This is the front half of a toy's hollow left arm, which closes with a back half along the arm's length; from the shoulder ball's centre, with x outward, y back and z up along the hanging arm, the elbow is at (3.3, 9, -15) and the forearm leans 4 degrees outward. The halves enclose a driving key 11.6 mm across flats and 2.7 thick, which starts at x -16, with a shank beyond it that tapers from 8.3 mm to 6.5 by x -9.2, then a 4.4 mm neck from x -6.6 to -5.1 and a 6.2 mm bead to x -4, by which the arm is kept from being pulled off, and below the elbow, along the forearm, a round lamp board of 26 mm by 1.2 at 30.75 and a clear dome's flange of 38.4 mm by 1.5 at 33.65, with the dome's 36.5 mm body below it. Two 0.8 mm leads run through to the board and must not pull on their joints; the dome may be pulled with 90 N, and the need is 100,000 a year.

The arm bends at the elbow, so a flat seam would leave undercuts. I let the seam follow the bend, and each half then leaves its mould straight along y. The material is ABS, 2 mm thick in the slim upper arm.

Grooves inside do the fastening of everything enclosed. The board's groove is 1.3 mm high and the dome's 1.7. The lip under the dome is about 1.35 thick and, with the back half's, runs right round the cuff, so 90 N shears it with 90 / (2π x 19.35 x 1.35) = 0.5 MPa. The key's pocket fits tightly at the corners, which carry the torque.

Two bosses with pilot holes, one in the ball and one in the forearm, take screws from the back half, so the front shows none. A rib 10 mm below the elbow meets one on the back half with a 0.6 mm gap and pinches the 0.8 mm leads. Four shallow grooves decorate the forearm.

The part in build123d (millimetres):

```python
"""Left arm front."""

from functools import cache
from math import atan2, copysign, cos, radians, tan
from build123d import *

X, Y, Z = Vector(1, 0, 0), Vector(0, 1, 0), Vector(0, 0, 1)  # the robot faces -Y; +X is its left
SIDES = (1, -1)
DRAFT = 0.7
LEAD_IN = 0.3  # chamfer on bores and shaft ends
PILOT_D = 1.9
CLEAR_D = 2.5
BOSS_R, TUBE_R, WELL_R, SEAT, SPIGOT = 2.3, 3.5, 2.4, 1.8, 0.8
BOARD_T = 1.2
SHOULDER_X = 36.2
BALL_X = 52.5
BALL_R = 6.4
SPLAY = 4
FLANGE_R = 8.75
FLANGE_T = 3.8
STUB_R = 4.7
ARM_WALL = 1.4
ELBOW, ELBOW_R, UPPER_R, UPPER_WALL = Vector(3.3, 9, -15), 7.8, 5.5, 2
FOREARM = [(8, 3), (9.9, -5.5), (10.3, -5.7), (16, -27.8), (15.7, -29.2), (14.4, -30), (20.2, -31.2), (20.9, -32.2), (20.5, -36.5), (18.3, -36.7)]
FOREARM_ROOM = [(7.2, -3), (14.3, -27.2), (11.8, -28.9), (11.8, -30.6), (13.15, -30.7), (13.15, -32), (11.8, -32.1), (11.8, -33.2),
                (19.35, -33.55), (19.35, -35.25), (18.4, -35.35), (18.4, -38)]
VENTS, VENT_TOP, VENT_PITCH, VENT_SIZE = 4, -16.5, 3.2, (8.8, 1.5)
SOCKET_R, SOCKET_AT, GUARD_TILT, GUARD_NOTCH_W, GUARD_NOTCH_Z = 6.4, 0.29, 14, 9, -1.7
BALL_SCREW, FOREARM_SCREW_Z, CLAMP_X, CLAMP_Z, CLAMP_GAP = 0.6, -19, 6.6, -10, 0.6
HAND_BOARD_Z = -30.75
HAND_BOARD_FLAT = 12.2
DOME_R = 18.25
DOME_Z = -35.15
DOME_FLANGE_T = 1.5
LEVER_R = 5
LEVER_KEY = 11.6
LEVER_KEY_X = 36.5
LEVER_KEY_T = 2.7
LEVER_KEY_R = 7.5
LEVER_NECK_X, LEVER_NECK_R, LEVER_BEAD_X, LEVER_BEAD_R, LEVER_END_X = 45.9, 2.2, 47.4, 3.1, 48.5
FOREARM_AT = Pos(ELBOW) * Rot(0, -SPLAY, 0)


def post(at, way, radius, length, draft=0):
    """A round post or hole that starts at a point and widens along its way by the draft."""
    plane = Plane(Vector(at), z_dir=way)
    if draft:
        return Solid.make_cone(radius, radius + length * tan(radians(draft)), length, plane)
    return Solid.make_cylinder(radius, length, plane)


def rib(at, way, size, length, draft=DRAFT):
    """The same with a rectangular section; size is along the two other axes, in the order X, Y, Z."""
    u, v = [axis for axis in (X, Y, Z) if not axis.dot(way)]
    ends = []
    for reach in (0, length):
        a, b = (s / 2 + reach * tan(radians(draft)) for s in size)
        ends.append(Wire.make_polygon([Vector(at) + way * reach + u * (i * a) + v * (j * b) for i, j in ((1, 1), (-1, 1), (-1, -1), (1, -1))]))
    return Solid.make_loft(ends, ruled=True)


def mouth(at, way, radius):
    """What a lead-in takes from the mouth of a bore that runs that way."""
    return post(Vector(at) - way * 0.05, way, radius + LEAD_IN + 0.05, LEAD_IN + 0.15, -45)


def nose(at, way, radius):
    """What a lead-in takes from the end of a shaft that runs that way."""
    start = Vector(at) - way * 0.05
    return post(start, way, radius + 0.1, LEAD_IN + 0.15) - post(start, way, radius - LEAD_IN - 0.05, 1, 45)


def ball(radius):
    return Solid.make_sphere(radius, Plane.XZ)


def outline(corners, grow=0):
    """A face through corners (x, y, radius), grown all round."""
    points = [Vector(x, y) for x, y, _ in corners]
    turn = copysign(1, sum(a.cross(b).Z for a, b in zip(points, points[1:] + points[:1])))
    edges, ends = [], []
    for k, (point, corner) in enumerate(zip(points, corners)):
        a, b = (point - points[k - 1]).normalized(), (points[(k + 1) % len(points)] - point).normalized()
        bend = turn * atan2(a.cross(b).Z, a.dot(b))
        out = (a + b).normalized().cross(Z) * turn
        point = point + out * (grow / cos(bend / 2))
        radius = max(corner[2] + grow * copysign(1, bend), 0.2) if corner[2] else 0
        reach = radius * abs(tan(bend / 2))
        ends.append((point - a * reach, point + b * reach))
        if radius:
            edges.append(Edge.make_three_point_arc(ends[-1][0], point - out * copysign(radius / cos(bend / 2) - radius, bend), ends[-1][1]))
    edges += [Edge.make_line(p[1], q[0]) for p, q in zip(ends, ends[1:] + ends[:1])]
    return Face(Wire.combine(edges)[0])


def slot(x, y, length, width):
    """A level slot with round ends, as a face."""
    return outline([(x + i * length / 2, y + j * width / 2, 0.45 * width) for i, j in ((1, 1), (-1, 1), (-1, -1), (1, -1))])


def prism(face, way, start=0, length=60):
    """A face drawn as seen from the front (x, z) or from the side (y, z), extruded along Y or X."""
    return Solid.extrude(Pos(way * start) * ((Plane.XZ if way.Y else Plane.YZ) * face), way * length)


def flared(corners, way, *ends):
    """A drafted prism along Y or X through an outline; each end is (how far along the way, how much the outline has grown)."""
    plane = Plane.XZ if way.Y else Plane.YZ
    return Solid.make_loft([(Pos(way * at) * (plane * outline(corners, grow))).outer_wire() for at, grow in ends], ruled=True)


def turned(profile):
    """A solid of revolution about Z through (radius, height) points, closed along the axis."""
    points = [(0, 0, profile[0][1]), *((r, 0, z) for r, z in profile if r), (0, 0, profile[-1][1])]
    return Solid.revolve(Face(Wire.make_polygon(points)), 360, Axis.Z)


def pilot_hole(at, way, depth):
    return post(at, way, PILOT_D / 2, depth, -DRAFT) + mouth(at, way, PILOT_D / 2)


def screw_boss(meet, way):
    """The boss that a screw from the side `way` cuts its thread in, and its pilot hole."""
    return post(meet, -way, BOSS_R, 40, DRAFT) - nose(meet, -way, BOSS_R), pilot_hole(meet, -way, 30)


def screw_tube(meet, way):
    """The tube that the screw's head sinks into, and its holes: well, clearance hole and the socket that locates the boss."""
    holes = [post(meet + way * SEAT, way, WELL_R, 45, DRAFT), post(meet, way, CLEAR_D / 2, 3), post(meet, -way, BOSS_R + 0.1, 2)]
    return post(meet - way * SPIGOT, way, TUBE_R, 45, DRAFT), holes


def screw_posts(meets, way, lid, middle, room):
    """Add the tubes (on the lid) or bosses to the shell being built, rooted in the middle of its wall, and cut their holes."""
    posts = [screw_tube(meet, way) if lid else screw_boss(meet, way) for meet in meets]
    add([body & middle for body, _ in posts])
    add([hole for _, holes in posts for hole in (holes if lid else [holes & room])], mode=Mode.SUBTRACT)


def lever_disc(low, high, radius):
    """A drafted disc on the shoulder's axis; x is measured from the robot's middle."""
    return Plane.YZ * turned([(LEVER_R - 0.5, low), (radius, low + 0.12), (radius, high - 0.12), (LEVER_R - 0.5, high)])


def lever_shank(play):
    """It takes the bending in the arm's stub. The bead behind its neck takes a pull only, so both have more play."""
    r = STUB_R - ARM_WALL - 0.06
    return Plane.YZ * turned([(r + 1 + play, LEVER_KEY_X + LEVER_KEY_T - 0.5), (r + play, SHOULDER_X + FLANGE_T + 3.3), (r + play, LEVER_NECK_X - 0.05 + play),
                              (LEVER_NECK_R + 3 * play, LEVER_NECK_X + play), (LEVER_NECK_R + 3 * play, LEVER_BEAD_X - 3 * play),
                              (LEVER_BEAD_R + 3 * play, LEVER_BEAD_X + 0.05 - 3 * play), (LEVER_BEAD_R + 3 * play, LEVER_END_X + 10 * play)])


def along_arm():
    return Plane((0, 0, 0), x_dir=ELBOW.cross(X).cross(ELBOW), z_dir=ELBOW)


def upper_arm(inset):
    """Ball, sleeve and elbow, or the room that far under them."""
    sleeve = [(UPPER_R, 0), (UPPER_R + 0.5, 6.5), (UPPER_R + 1.1, 7.5), (ELBOW_R - 0.1, ELBOW.length)]
    return ball(BALL_R - inset).fuse(along_arm() * turned([(r - inset, z) for r, z in sleeve]), Pos(ELBOW) * ball(ELBOW_R - inset))


@cache
def arm_room():
    """The hollow of an arm, with the grooves and flats that hold the lever's key, the hand board and the dome."""
    flats = outline([(y, side * (LEVER_KEY / 2 + play), 0) for side in SIDES for y, play in ((9 * side, 0), (0, 0.12), (-9 * side, 0))])
    key = Pos(X * -BALL_X) * (prism(flats, X) & lever_disc(LEVER_KEY_X - 0.5, LEVER_KEY_X + LEVER_KEY_T + 0.06, LEVER_KEY_R + 0.1))
    board_flat = rib((0, HAND_BOARD_FLAT + 0.1, HAND_BOARD_Z - BOARD_T / 2), Y, (20, 1.6), 3, 0)
    dome_flat = rib((0, DOME_R + 0.35, DOME_Z + DOME_FLANGE_T / 2), Y, (20, 2), 3, 0)
    forearm = turned(FOREARM_ROOM) - board_flat - dome_flat
    return upper_arm(UPPER_WALL).fuse(Pos(ELBOW) * ball(ELBOW_R - ARM_WALL), FOREARM_AT * forearm, key, Pos(X * -BALL_X) * lever_shank(0.06))


def arm_back_side():
    """All that lies behind the arm's seam, which follows the bend of the elbow."""
    seam = outline([(0, 80, 0), (0, 0, 0), (ELBOW.Y, ELBOW.Z, 0), (ELBOW.Y, -120, 0), (80, -120, 0), (80, 80, 0)])
    stub = outline([(-80, 0.4, 0), (-3.6, 0.4, 0), (-3.6, -3.6, 0), (-5.6, -5.6, 0), (-5.6, -9.6, 0), (-80, -9.6, 0)])  # here it stays on the shoulder's axis
    return prism(seam, X, -80, 160) + prism(stub, Y, 0, 10)


def arm_meets():
    return [Vector(BALL_SCREW, SPIGOT + 1, BALL_SCREW), (FOREARM_AT * Pos(0, SPIGOT + 1, FOREARM_SCREW_Z)).position]


@cache
def arm_skin():
    flange = SHOULDER_X + 0.3 - BALL_X
    stub = [(LEVER_R, 0), (FLANGE_R, 0.12), (FLANGE_R, FLANGE_T - 0.9), (FLANGE_R - 0.6, FLANGE_T - 0.1),
            (STUB_R + 0.9, FLANGE_T + 0.3), (STUB_R, FLANGE_T + 3), (STUB_R, -flange)]
    # The rims of the ball's socket and of the forearm stand higher on the outer side, and the forearm's is notched in front
    guard = Rot(0, -GUARD_TILT, 0) * turned([(5, 0.9), (50, -7), (50, -60)])
    socket = along_arm() * turned([(SOCKET_R, 0), (ELBOW_R - 0.05, ELBOW.length)])
    notch = flared([(x * GUARD_NOTCH_W / 2, GUARD_NOTCH_Z + z, 1) for x, z in ((1, 0), (1.5, 8), (-1.5, 8), (-1, 0))], -Y, (2, 0), (12, 0.3))
    vents = [prism(slot(0, VENT_TOP - k * VENT_PITCH, *VENT_SIZE), -Y) - turned([(r - 0.7, z) for r, z in FOREARM[2:4]]) for k in range(VENTS)]
    with BuildPart() as arm:
        add(upper_arm(0))
        add(Plane.YZ.offset(flange) * turned(stub))
        add(socket & Pos(ELBOW * SOCKET_AT + Z * -0.9) * guard)
        add(FOREARM_AT * (turned(FOREARM) & guard).cut(notch, *vents))
    return arm.part


side = 1
back = False

seam = arm_back_side()
middle = upper_arm(ARM_WALL / 2) + FOREARM_AT * turned([(r - 0.8, z) for r, z in ((8.9, -2), *FOREARM[2:4])])
with BuildPart() as half:
    add(arm_skin())
    add(arm_room(), mode=Mode.SUBTRACT)
    # Ribs on both halves pinch the hand's leads, so that the solder joints take no pull
    clamp = rib((CLAMP_X + 0.6, 0, CLAMP_Z), Y if back else -Y, (6, 1.2), 12) - rib((CLAMP_X, -CLAMP_GAP / 2, CLAMP_Z), Y, (2, 3), CLAMP_GAP, 0)
    add(FOREARM_AT * clamp & middle)
    add(seam, mode=Mode.INTERSECT if back else Mode.SUBTRACT)
    screw_posts(arm_meets(), Y, back, middle, arm_room() + ball(BALL_R - ARM_WALL))
    if side < 0:
        mirror(about=Plane.YZ, mode=Mode.REPLACE)

result = half.part
```
